- **Function:** leads air smoothly from a suction chamber into a blower wheel.
- **Datum:** the shaft's axis and the chamber-side face of the partition between chamber and blower.
- **Partition:** 1.2 mm sheet with a 250 mm hole. The blower's side plate lies behind it, with a 256 mm hole.
- **Fixing points:** four M4 screws on a 140 mm radius, at 60°, 130°, 200° and 270°. They pass through the partition into nuts on the blower's plate.
- **Wheel:** 250 mm outside, eye 202 mm in diameter. Its front rim is 26 mm behind the datum face and turns at 1,600 rpm, so it must never be touched.
- **Room in the chamber:** 165 mm radius.
- **Air:** 1,350 m³/h, filtered, warm.
- **Yearly need:** 300.

A round part with a smooth mouth, 300 times a year, suits metal spinning: it needs one simple former and no press die. The ring is 1.2 mm stainless 304, and its screw holes are drilled afterward.

The flange is 300 mm across and lies on the partition. Four 4.5 mm holes take the screws, which clamp ring, partition and blower together.

From the flange the sheet turns into the throat on a 20 mm radius, so the air does not have to turn a sharp edge. Behind the flange this curve is 248 mm across and passes the 250 mm hole with 1 mm all round.

The throat is 208 mm inside and ends in a lip turned in to 202 mm, the same as the wheel's eye. Full flow passes the lip at 0.375 / 0.032 = 12 m/s. The lip stops 3.2 mm short of the wheel: close enough to limit leakage, with no contact.

CAD program (OpenSCAD, mm):

```openscad
// Inlet ring. Bell mouth that leads the air into the wheel's eye; its flange lies on the blower wall, at the top of its z.

$fn = 96;

T = 1.2;
CLEAR = 4.5;
WHEEL_EYE = 101;
BELL_R = 20;
BELL_L = 24;
BELL_FLANGE = 150;
THROAT = WHEEL_EYE + 3;  // the inlet ring ends 3 short of the wheel
eps = 0.01;

// Points of an arc about c, from angle a0 to a1
function arc(c, r, a0, a1, n = 24) =
    [for (i = [0:n]) let (a = a0 + (a1 - a0) * i / n) c + r * [cos(a), sin(a)]];

// Section of the bent sheet: flange, bell, throat and lip
module bell_section() {
    bell_c = [THROAT + BELL_R, BELL_L - BELL_R];
    lip_c = [THROAT - 2 * T, 3 * T];
    polygon(concat(
        [[BELL_FLANGE, BELL_L]],
        arc(bell_c, BELL_R, 90, 180),
        arc(lip_c, 2 * T, 0, -90),
        [[WHEEL_EYE, T], [WHEEL_EYE, 0]],
        arc(lip_c, 3 * T, -90, 0),
        arc(bell_c, BELL_R - T, 180, 90),
        [[BELL_FLANGE, BELL_L - T]]
    ));
}

module bell() {
    rotate_extrude($fn = 360)
        bell_section();
}

// Screw holes at 60, 130, 200 and 270 degrees
module holes() {
    for (a = [60:70:270])
        rotate([0, 0, a])
            translate([BELL_FLANGE - 10, 0, BELL_L - 3])
                cylinder(h = 3 + eps, d = CLEAR);
}

difference() {
    bell();
    holes();
}
```
